What touches the ground when our camera drone lands is this part: one on each end of its two skids, 12,000 a year.

The skid is a tube 18 mm outside with a 1 mm wall, cut square. Its axis should stand 15 mm above flat ground. The joint that holds the leg, in the middle of the skid, reaches 12 mm below the axis and should not touch tarmac first. The part may not add more than 5 mm to the skid's length.

In a 2 g landing each end takes up to 75 N. The drone should not slide on a wet car roof or scratch it. The part must stay on in flight, with vibration, sun and frost, yet a user should be able to replace a worn one by hand.

Grip, cushioning and a hold without fasteners all point to rubber. EPDM stands sun and frost, and the cap is pressed in a mould with a core pin for its bore.

The bore is 17.6 mm for the 18 mm tube. That stretch, over 26 mm of length, holds the cap on, and it can still be worked off by hand. A small chamfer at the mouth helps it on.

The cap lands on a band 30 mm across and 12 mm long, which puts the skid's axis at 15 mm and leaves 3 mm under the joint before the skid bends. At the band the rubber is 6.2 mm thick, to take the landing. Elsewhere the cap is only 24 mm across, which saves weight. The closed end is 4 mm thick and covers the tube's cut edge. The mould parts at the widest band, so both sides draw freely.

CAD program (FreeCAD, mm):

```python
"""Skid cap. z = 0 is the skid's end."""

import FreeCAD as App
import Part
from FreeCAD import Vector

SOFT_TIGHT = 0.4
SKID_D = 18
CAP_D = 30
CAP_L = 30
CAP_END = 4


def turned_piece(profile):
    """A piece of revolution about z, from (radius, z) corners."""
    points = [Vector(x, 0, z) for x, z in profile]
    face = Part.Face(Part.makePolygon(points + points[:1]))
    return face.revolve(Vector(0, 0, 0), Vector(0, 0, 1), 360)


r, neck, mouth, bore = CAP_D / 2, CAP_D / 2 - 3, CAP_END - CAP_L, (SKID_D - SOFT_TIGHT) / 2

result = turned_piece([(0, 0), (bore, 0), (bore, mouth + 0.5), (bore + 0.5, mouth), (neck, mouth), (neck, mouth + 5), (r - 1, mouth + 6), (r, mouth + 8), (r, mouth + 20), (r - 1, mouth + 22),
                     (neck, mouth + 23), (neck, CAP_END - 2), (neck - 2, CAP_END), (0, CAP_END)])
Part.show(result)
```
